Base plate of a spinning sugar head, 200 a year. Datum: spin axis, on the plate's top.

- Stands on four rubber mounts with M6 studs at (±92, ±115); carries about 7 kg.
- Drip tray on top, 1 mm stainless, bedded in silicone round each hole.
- Bearing housing on the tray: 42 mm spigot through the plate, four M5 screws from below at radius 29, on the axes.
- Motor on top at (0, 150), shaft down: 38.1 mm pilot, four M4 on a 47.14 square. It must slide 2 mm either way to tension a belt under the plate; pull up to 120 N, preload included.
- Belt guard below: M4 at (±46, 10) and (±46, 140), flanges out to x ±54.
- Two M12 probes at (±34, -52). Drain, 20 mm, at (0, -80).
- Water nozzle: 12 mm way at (62, 0), M4 screw at (73, 0).
- An earth screw, M4.
- The head is lowered through an opening from x -160 to 180 and y -162 to 198.
- Sugar water and rinsing.

Everything on the head is aligned by this plate, and sugar water drains from the tray through it. I cut it by laser from 5 mm 304 stainless, drill it in a jig and passivate it. It has no bends, so it stays flat under the housing.

Five millimetres holds seven turns of M4 thread, so the guard's screws need no nuts in the wet. It also keeps motor and housing upright to each other under the belt's pull.

The outline follows the load: 214 mm wide over the mounts, with 15 mm from each mount's centre to the edge, then narrowing to 116 mm behind the motor, 4 mm past the guard's flanges. At 318 mm long it passes the opening.

The spigot's hole is 42.4 mm. The motor's pilot and screws have slots 4 mm longer than wide, which gives the ±2 mm of belt travel. The earth screw's hole is at (-70, 145), beside the motor.

CAD program (build123d, mm):

```python
"""Head plate."""

from math import cos, radians, sin
from build123d import *

CLEAR = {2.5: 2.9, 3: 3.4, 4: 4.5, 5: 5.5, 6: 6.6, 8: 9}
NEMA23_HOLES = 47.14
RAIL_X = 92
MOUNT_Y = 115
HEAD_PLATE_T = 5
HOUSING_PILOT = 42
HOUSING_SCREW_R = 29
BELT_CENTRES = 150
BELT_TAKE_UP = 4
GUARD_HALF = 36
GUARD_Y = (-40, 186)
GUARD_LIP = 18
HEAD_EARTH_AT = (-70, 145)
GUARD_SCREWS = [(hand * (GUARD_HALF + 10), y) for hand in (-1, 1) for y in (10, 140)]
DRAIN_AT = (0, -80)
NOZZLE_AT = (62, 0)
NOZZLE_ANGLE = 0
NOZZLE_W = 14
NOZZLE_FOOT = 24
PROBES_AT = [(-34, -52), (34, -52)]
PROBE_HOLE = 12.5


def polar(r, angles, at=(0, 0)):
    return [(at[0] + r * cos(radians(a)), at[1] + r * sin(radians(a))) for a in angles]


def circle_of(r, count, start=0):
    return polar(r, [start + 360 * k / count for k in range(count)])


def corners(w, h, at=(0, 0)):
    return [(at[0] + i * w / 2, at[1] + j * h / 2) for i, j in ((-1, -1), (1, 1), (1, -1), (-1, 1))]


def outline(*points):
    """Closed sketch through (u, v) or (u, v, corner radius)."""
    with BuildSketch() as sketch:
        Polygon(*[p[:2] for p in points], align=None)
        for u, v, r in [p for p in points if len(p) == 3 and p[2]]:
            fillet(sketch.vertices().sort_by_distance((u, v, 0))[0], r)
    return sketch.sketch


def discs(points, d):
    with BuildSketch() as sketch:
        with Locations(*points):
            Circle(d / 2)
    return sketch.sketch


def slots(points, w, length, angle=90):
    with BuildSketch() as sketch:
        with Locations(*points):
            SlotOverall(length, w, rotation=angle)
    return sketch.sketch


def pad(plane, sketch, depth):
    extrude(plane * sketch, amount=depth, dir=plane.z_dir)


def cut(plane, sketch, depth):
    """Pocket sunk from the plane, against its normal."""
    extrude(plane * sketch, amount=depth, dir=-plane.z_dir, mode=Mode.SUBTRACT)


def holes(plane, points, d, depth):
    cut(plane, discs(points, d), depth)


def seen(frame, points, axes):
    """Points given in a frame, as two of the plate's coordinates."""
    return [tuple(getattr((frame * Pos(*p)).position, axis) for axis in axes) for p in points]


MOUNTS = corners(2 * RAIL_X, 2 * MOUNT_Y)
HOUSING_SCREWS = circle_of(HOUSING_SCREW_R, 4, 0)
MOTOR_SCREWS = corners(NEMA23_HOLES, NEMA23_HOLES, (0, BELT_CENTRES))
NOZZLE_HOLES = [(0, 0), (NOZZLE_FOOT - NOZZLE_W + 1, 0)]
NOZZLE_WAYS = seen(Pos(*NOZZLE_AT) * Rot(0, 0, NOZZLE_ANGLE), NOZZLE_HOLES, "XY")


def head_holes(top, depth):
    holes(top, HOUSING_SCREWS, CLEAR[5], depth)
    holes(top, NOZZLE_WAYS[:1], 12, depth)
    holes(top, NOZZLE_WAYS[1:], CLEAR[4], depth)
    holes(top, [DRAIN_AT], 20, depth)
    holes(top, PROBES_AT, PROBE_HOLE, depth)


with BuildPart() as plate:
    w, tail, end = RAIL_X + 15, GUARD_HALF + GUARD_LIP + 4, GUARD_Y[1] + 2
    pad(Plane.XY, outline((-w, -MOUNT_Y - 15, 10), (w, -MOUNT_Y - 15, 10), (w, MOUNT_Y + 15, 10), (tail, end, 10), (-tail, end, 10), (-w, MOUNT_Y + 15, 10)), -HEAD_PLATE_T)
    holes(Plane.XY, [(0, 0)], HOUSING_PILOT + 0.4, HEAD_PLATE_T)
    cut(Plane.XY, slots([(0, BELT_CENTRES)], 38.6, 38.6 + BELT_TAKE_UP), HEAD_PLATE_T)  # the motor slides to tension the belt
    cut(Plane.XY, slots(MOTOR_SCREWS, 5, 5 + BELT_TAKE_UP), HEAD_PLATE_T)
    holes(Plane.XY, [HEAD_EARTH_AT], CLEAR[4], HEAD_PLATE_T)
    holes(Plane.XY, MOUNTS, CLEAR[6], HEAD_PLATE_T)
    holes(Plane.XY, GUARD_SCREWS, 4, HEAD_PLATE_T)
    head_holes(Plane.XY, HEAD_PLATE_T)

result = plate.part
```
